Top plate of the saddle that carries a stone saw's head along its beam; 120 a year. Datum: middle of the four posts, x along the beam, mm.

- Cheeks below: 30 thick, centred at y ±187, from x -440 to 330; removable, but must return exactly.
- Post bushes: 76 seats at (±165, ±250), flanges 90, in line with a lower plate.
- Lift cylinder: tube 76 at (0, -255), M10 at ±62, ±28 from it; thrust up to 18.7 kN.
- A 78 pinion passes at (-335, -48); its drive stands on a seat 30 thick, welded on top round the hole.
- Slide shoes below at (±190, ±78): M10 at ±65, ±37 from each.
- M6: bellows at x -425 and 315, y ±120; junction box at (20, ±112).
- M5: scale reader at (-222, -308) and (-222, -288); earth at (130, 0).
- Room: y ±330; beyond y ±210, only x ±270.

All these units meet in one plane, so one flat plate of S235 carries them: laser-cut, then drilled in a jig. It is bolted, because the cheeks must come off. Ten M12 screws hold them, and four 8 mm dowels, reamed through both pieces, bring them back to the same place.

The plate spans the cheeks and reaches y ±210. Only between x ±235 does it run out to y ±320, which supports the bush flanges and leaves the corners free.

The saddle rides on its shoes, and the cheeks only hang from the plate. The cylinder pushes 177 mm outside the middle of the front shoes: 18,700 x 177 = 3,310 N m. On 470 mm of 25 mm plate that is 68 MPa, even if the cheeks take no share, against a yield point of 225 at this thickness, so thickness serves stiffness and thread length.

The bush seats are ground last, with the saddle bolted and dowelled, in line with the lower plate. The pinion's hole is 82 mm, which leaves 2 mm all round.

The part in build123d (millimetres):

```python
"""Saddle roof."""

from build123d import *

CLEAR = {3: 3.2, 4: 4.5, 5: 5.5, 6: 6.6, 8: 9, 10: 11, 12: 13.5, 16: 17.5, 20: 22}  # ISO 273 holes
SMALL_DOWEL = 8
MODULE = 3
PINION_TEETH = 24
RACK_SIDE = 30
PINION_R = MODULE * PINION_TEETH / 2
SHOE_HOLES = [(x, y) for x in (-37, 37) for y in (-65, 65)]
BEAM_WAY_Y = 78
BELLOWS_TAB = 30
BELLOWS_HOLE_Y = 120
SADDLE_X, SADDLE_WING, SADDLE_NOSE = (-440, 330), 210, (235, 320)
ROOF_THICK = 25
HEAVY_PLATE = 30
CHEEK_Y = 172
CHEEK_SCREW_XS = (-400, -270, -85, 85, 255)
CHEEK_SCREWS = [(x, s * (CHEEK_Y + HEAVY_PLATE / 2)) for s in (-1, 1) for x in CHEEK_SCREW_XS]
CHEEK_DOWEL_XS = (-335, 205)  # the saddle is dowelled before its upper and lower bush seats are ground in line
CHEEK_DOWELS = [(x, s * (CHEEK_Y + HEAVY_PLATE / 2)) for s in (-1, 1) for x in CHEEK_DOWEL_XS]
SADDLE_SHOES = [(x, y) for x in (-190, 190) for y in (-BEAM_WAY_Y, BEAM_WAY_Y)]
FEED_X = -335
FEED_Y = -(RACK_SIDE / 2 - MODULE + PINION_R)
PINION_WAY = 2 * (PINION_R + MODULE) + 4
BELLOWS_TABS = [(x, y) for x in (SADDLE_X[0] + BELLOWS_TAB / 2, SADDLE_X[1] - BELLOWS_TAB / 2) for y in (-BELLOWS_HOLE_Y, BELLOWS_HOLE_Y)]
POSTS = [(x, y) for x in (-165, 165) for y in (-250, 250)]
GUIDE_SEAT = 76
LIFT_Y = -255
LIFT_TUBE = 76
LIFT_HOLES = [(x, y) for x in (-62, 62) for y in (-28, 28)]
READER_AT = (-222, -298)
READER_HOLES = [(0, -10), (0, 10)]
JUNCTION_AT = (20, 0)
JUNCTION_HOLES = [(0, -112), (0, 112)]
ROOF_EARTH = (130, 0)


def shifted(spots, x=0, y=0):
    return [(u + x, v + y) for u, v in spots]


def plate(outline, thick, holes=(), windows=()):
    """A flat piece on z = 0; holes are (diameter, places)."""
    with BuildPart() as piece:
        with BuildSketch():
            Polygon(*outline, align=None)
            for window in windows:
                Polygon(*window, align=None, mode=Mode.SUBTRACT)
            for d, spots in holes:
                with Locations(*spots):
                    Circle(d / 2, mode=Mode.SUBTRACT)
        extrude(amount=thick, dir=(0, 0, 1))
    return piece.part


def saddle_outline():
    (left, right), (x, y) = SADDLE_X, SADDLE_NOSE
    front = [(left, -SADDLE_WING), (-x, -SADDLE_WING), (-x, -y), (x, -y), (x, -SADDLE_WING), (right, -SADDLE_WING)]
    return front + [(u, -v) for u, v in front[::-1]]


holes = [
    (GUIDE_SEAT, POSTS),
    (LIFT_TUBE + 1, [(0, LIFT_Y)]),
    (PINION_WAY, [(FEED_X, FEED_Y)]),
    (CLEAR[12], CHEEK_SCREWS),
    (SMALL_DOWEL, CHEEK_DOWELS),
    (10, [(x + v, y + u) for x, y in SADDLE_SHOES for u, v in SHOE_HOLES] + shifted(LIFT_HOLES, y=LIFT_Y)),
    (6, BELLOWS_TABS + shifted(JUNCTION_HOLES, *JUNCTION_AT)),
    (5, [*shifted(READER_HOLES, *READER_AT), ROOF_EARTH]),
]

result = plate(saddle_outline(), ROOF_THICK, holes)
```
